The rod side of a 32 mm air cylinder, worked at up to 8 bar and 60 °C, needs an end cap that also guides and seals the moving 12 mm rod. Taking as zero the shoulder where the 32 mm bore opens into a 33 mm seat, with outward positive, a circlip holds the cap at +20, air enters through a 5 mm cross hole centred at -3, and the piston comes to -7.7 when the end cushion is squeezed. The cap takes a flanged plastic bush, 12 x 14 x 12 with a flange of 20 x 1, a combined rod seal and wiper, 12 x 20 x 9, and an O-ring, 29 x 2; the air pushes it outward with about 600 N, and 1,500 are made a year.

A round part with concentric seats is a turning job. Seat, bush bore and both seal grooves are cut in one chucking, so the rod runs true to the cylinder. 6061-T6 is ample for 600 N.

The body is 32.94 mm across and 20 mm long between shoulder and circlip. A 23 mm nose reaches 6 mm further in. It supports the bush, yet leaves a ring 4.5 mm wide round it for the air from the cross hole. With the bush's 1 mm flange on the nose, the piston still has 0.7 mm to spare.

The bush sits on the pressure side and the seal behind it, in a groove of 20 × 6.5 mm with a 16 mm mouth that lets the wiper out to the end face. The O-ring groove has a 29.7 mm floor; in the 33 mm seat this leaves 1.65 mm for a 2 mm cord, a squeeze of about 17 %.

CAD program (build123d, mm):

```python
"""Rod cap. The free end of the nose, round which the air comes in, is at z = 0; the shoulder, the brief's zero, is at z = 6, and +z points outward."""

import math
from build123d import *

LEAD_IN = 0.3  # chamfer on holes and edges
BORE = 32
SEAT_D = 33
CAP_D, CAP_EDGE = SEAT_D - 0.06, 0.2
CAP_GROOVE_D = 29.7
CAP_GROOVE_W = 2.7
NOSE_D, NOSE_L, ROD_CAP_L, ROD_CAP_RING_Z = 23, 6, 26, 11
BUSH_D = 14
GLAND_D, GLAND_Z, GLAND_W, GLAND_MOUTH = 20, 17, 6.5, 16  # groove of the rod seal
LOW = (Align.MIN, Align.MIN)
UP = (Align.CENTER, Align.CENTER, Align.MIN)


def below(x, y, z):
    return Pos(x, y, z) * Rot(180, 0, 0)


class Bore(BasePartObject):
    """A hole down -z in steps of (diameter, depth), with a chamfered mouth; it ends flat or in the drill's point."""

    def __init__(self, *steps, mouth=LEAD_IN, point=None):
        outline, z = [(0, 0), (steps[0][0] / 2 + mouth, 0)], -mouth
        for d, depth in steps:
            outline += [(d / 2, z), (d / 2, -depth)]
            z = -depth
        outline.append((0, z - (steps[-1][0] / 2 / math.tan(math.radians(point / 2)) if point else 0)))
        with BuildPart() as tool:
            with BuildSketch(Plane.XZ):
                Polygon(*dict.fromkeys(outline), align=None)
            revolve(axis=Axis.Z)
        super().__init__(tool.part, mode=Mode.SUBTRACT)


def grooves(starts, width, floor_d):
    """Ring grooves from the outside, as a section to revolve about z."""
    with BuildSketch(Plane.XZ) as section:
        with Locations(*[(floor_d / 2, z) for z in starts]):
            Rectangle(BORE, width, align=LOW)
    return section.sketch


r, nose = CAP_D / 2, NOSE_D / 2
with BuildPart() as cap:
    with BuildSketch(Plane.XZ):
        Polygon((0, 0), (nose - LEAD_IN, 0), (nose, LEAD_IN), (nose, NOSE_L), (r - CAP_EDGE, NOSE_L), (r, NOSE_L + CAP_EDGE),
                (r, ROD_CAP_L - CAP_EDGE), (r - CAP_EDGE, ROD_CAP_L), (0, ROD_CAP_L), align=None)
    revolve(axis=Axis.Z)
    revolve(grooves([ROD_CAP_RING_Z], CAP_GROOVE_W, CAP_GROOVE_D).faces(), axis=Axis.Z, mode=Mode.SUBTRACT)
    with Locations(below(0, 0, 0)):
        Bore((BUSH_D, ROD_CAP_L))
    with Locations((0, 0, ROD_CAP_L)):
        Bore((GLAND_MOUTH, ROD_CAP_L - GLAND_Z))
    with Locations((0, 0, GLAND_Z)):
        Cylinder(GLAND_D / 2, GLAND_W, align=UP, mode=Mode.SUBTRACT)

result = cap.part
```
